On a lifting frame, a guide strap is clamped under a 34.9 mm square steel tube with 2 mm walls. Its M8 screw passes through 9 mm wide slots in the top and bottom walls, and can be moved 55 mm along them to suit the load's width. Tightened to about 5 kN, the screw would squeeze the tube flat. Provide the part inside the tube that prevents this. It has to travel with the screw when the strap is reset, and must not escape through the slots. That makes 2,000 a year, used indoors.

A loose spacer round the screw takes the squeeze wherever the strap is set, whereas a fixed insert would support only one position.

The room between the walls is 34.9 − 4 = 30.9 mm. I cut the sleeve 0.3 mm shorter, so it slides when the screw is slack; on tightening, the walls flex by that much and then bear on it.

The outside is 14.3 mm, which overlaps the slot by 2.6 mm on each side, so it can't slip out. Those overlaps give about 40 mm² of contact, and 5 kN presses on the tube's wall with 125 MPa. The 2.5 mm wall leaves a 9.3 mm bore, free on the M8 screw, and a section of 93 mm² that sees 54 MPa.

S235 tube needs only sawing to length, then tumbling to take off the burrs that would catch in the slot, and zinc plating.

CAD program (CadQuery, mm):

```python
"""Outrigger sleeve."""

import cadquery as cq

TUBE_WALL = 2
OUTRIGGER = 34.925
STRAP_SLEEVE = (14.287, 2.5)
SLEEVE_LENGTH = OUTRIGGER - 2 * TUBE_WALL - 0.3

d, wall = STRAP_SLEEVE

result = cq.Workplane("XY").circle(d / 2).circle(d / 2 - wall).extrude(SLEEVE_LENGTH)
```
